Staff lift a 22 kg robot by a handle on its back. The back is only a thin plastic cover, so two of these pieces carry the load past it to the frame.

Datum: the axis of one of the handle's M6 screws, at the inside of the cover.
- Rear: the cover is 3 mm thick and is clamped between handle and bracket. The M6 screw comes from outside, and nobody can hold a nut inside.
- Front: a flat frame face 167 mm ahead. Two M5 screws, 30 mm further outboard, 60 mm above and below the datum.
- Load: 125 N upward for each bracket, at the grip, 45 mm behind the datum.
- Cables must be able to pass from side to side.
- One design should serve left and right.
- 60 a year.

The load hangs far behind the frame: 125 x (167 + 45) mm is 26.5 N m at the front face. A deep upright web takes that best, so the bracket is a Z of 3 mm aluminium, laser cut and bent twice. The front flange turns outboard to the frame's screws, the rear one inboard to the handle's.

The web follows the bending moment. It is 144 mm high at the front, where the two screws are 120 mm apart: the load pulls at the lower one with about 220 N, and presses the flange on the frame at the upper one. It tapers to 36 mm at the rear, where 6.9 N m gives 11 MPa. A large window with a 16 mm rim saves weight and lets cables through.

A clinch nut is pressed into an 8.7 mm hole in the rear flange, so the M6 screw needs no second hand. The bracket is the same above and below its middle. Turned over, it fits the other side.

CAD program (FreeCAD, mm):

```python
"""Handle bracket. Its web lies on z = 0, with x to the rear from the frame's face and z outboard; the brief's datum is at (167, 0, -13). The handle's screw clamps the back on its rear flange."""

import math
import FreeCAD as App
import Part
from FreeCAD import Vector

SHEET = 3  # brackets and plates
CLEAR = {2.2: 2.7, 2.9: 3.4, 3: 3.4, 3.5: 4, 4: 4.5, 5: 5.5, 6: 6.6, 8: 9}  # clearance holes
POST_L = 167
SPINE_X = 105
HANDLE_X = 75
HANDLE_WEB_X, HANDLE_FLANGES, HANDLE_BOLTS_V = 88, (30, 25), 60  # the bracket is a Z, from the frame to the back
HANDLE_WEB, HANDLE_WEB_RIM, CLINCH_HOLE = (144, 36), 16, 8.7  # the web's height at each end, and what its window leaves
FAR = 600  # a cut that goes right through


def pins(places, d, x0, x1):
    """Round holes from x0 to x1, at places (y, z)."""
    return [Part.makeCylinder(d / 2, x1 - x0, Vector(x0, y, z), Vector(1, 0, 0)) for y, z in places]


def slab(outline, z0, z1):
    """A tool body: the outline from z0 to z1."""
    return outline.translated(Vector(0, 0, z0)).extrude(Vector(0, 0, z1 - z0))


def rounded(points, radii):
    """A flat face from its corners, each rounded to its own radius (0 leaves it sharp)."""
    arcs, ends = [], []
    for k, (p, r) in enumerate(zip(points, radii)):
        if r == 0:
            arcs.append(None)
            ends.append((p, p))
            continue
        a = (points[k - 1] - p).normalize()
        b = (points[(k + 1) % len(points)] - p).normalize()
        half = a.getAngle(b) / 2
        start, end = p + a * (r / math.tan(half)), p + b * (r / math.tan(half))
        middle = p + (a + b).normalize() * (r / math.sin(half) - r)
        arcs.append(Part.Arc(start, middle, end).toShape())
        ends.append((start, end))
    edges = []
    for k, arc in enumerate(arcs):
        edges.append(Part.LineSegment(ends[k - 1][1], ends[k][0]).toShape())
        if arc:
            edges.append(arc)
    return Part.Face(Part.Wire(edges))


def folded(path, t):
    """The section of a sheet piece with square bends of inside radius t, from the corners of its centre line."""
    points = [Vector(x, 0, z) for x, z in path]
    lefts = [Vector(a.z - b.z, 0, b.x - a.x).normalize() * (t / 2) for a, b in zip(points, points[1:])]
    shifts = [lefts[0], *(a + b for a, b in zip(lefts, lefts[1:])), lefts[-1]]
    turns = [a.x * b.z - a.z * b.x for a, b in zip(lefts, lefts[1:])]
    right_radii = [0, *(2 * t if turn > 0 else t for turn in turns), 0]
    left_radii = [0, *(t if turn > 0 else 2 * t for turn in turns), 0]
    right = [p - s for p, s in zip(points, shifts)]
    left = [p + s for p, s in zip(points, shifts)]
    return rounded(right + left[::-1], right_radii + left_radii[::-1])


HANDLE_PATH = [(SHEET / 2, HANDLE_FLANGES[0]), (SHEET / 2, SHEET / 2), (POST_L - SHEET / 2, SHEET / 2), (POST_L - SHEET / 2, -HANDLE_FLANGES[1])]
HANDLE_NUT, HANDLE_FEET = (0, HANDLE_X - HANDLE_WEB_X), [(v, SPINE_X - HANDLE_WEB_X) for v in (-HANDLE_BOLTS_V, HANDLE_BOLTS_V)]

(front, rear), land = [h / 2 for h in HANDLE_WEB], 10
corners = [(-land, -front), (land, -front), (POST_L - land, -rear), (POST_L + land, -rear),
           (POST_L + land, rear), (POST_L - land, rear), (land, front), (-land, front)]
web = Part.Face(Part.makePolygon([Vector(x, y, 0) for x, y in corners + corners[:1]]))

# the window's sides stay a rim's width inside the lines from (0, front) to (run, rear)
run = POST_L - land
slope = (front - rear) / run
x0, x1 = HANDLE_WEB_RIM, run - HANDLE_WEB_RIM
y0, y1 = [front - slope * x - HANDLE_WEB_RIM * math.hypot(1, slope) for x in (x0, x1)]
window = rounded([Vector(x0, -y0, 0), Vector(x1, -y1, 0), Vector(x1, y1, 0), Vector(x0, y0, 0)], [6] * 4)

bracket = folded(HANDLE_PATH, SHEET).translated(Vector(0, -front, 0)).extrude(Vector(0, 2 * front, 0))
bracket = bracket.common(slab(web, -FAR, FAR))
bracket = bracket.cut(slab(window, -FAR, FAR)).removeSplitter()
for end in (-HANDLE_FLANGES[1], HANDLE_FLANGES[0]):
    # the short edges across the sheet, at the flange's free end
    tips = [e for e in bracket.Edges if abs(e.CenterOfMass.z - end) < 0.01 and abs(e.Length - SHEET) < 0.01]
    bracket = bracket.makeFillet(5, tips)
for hole in pins(HANDLE_FEET, CLEAR[5], 0, SHEET) + pins([HANDLE_NUT], CLINCH_HOLE, POST_L - SHEET, POST_L):
    bracket = bracket.cut(hole)

result = bracket
Part.show(result)
```
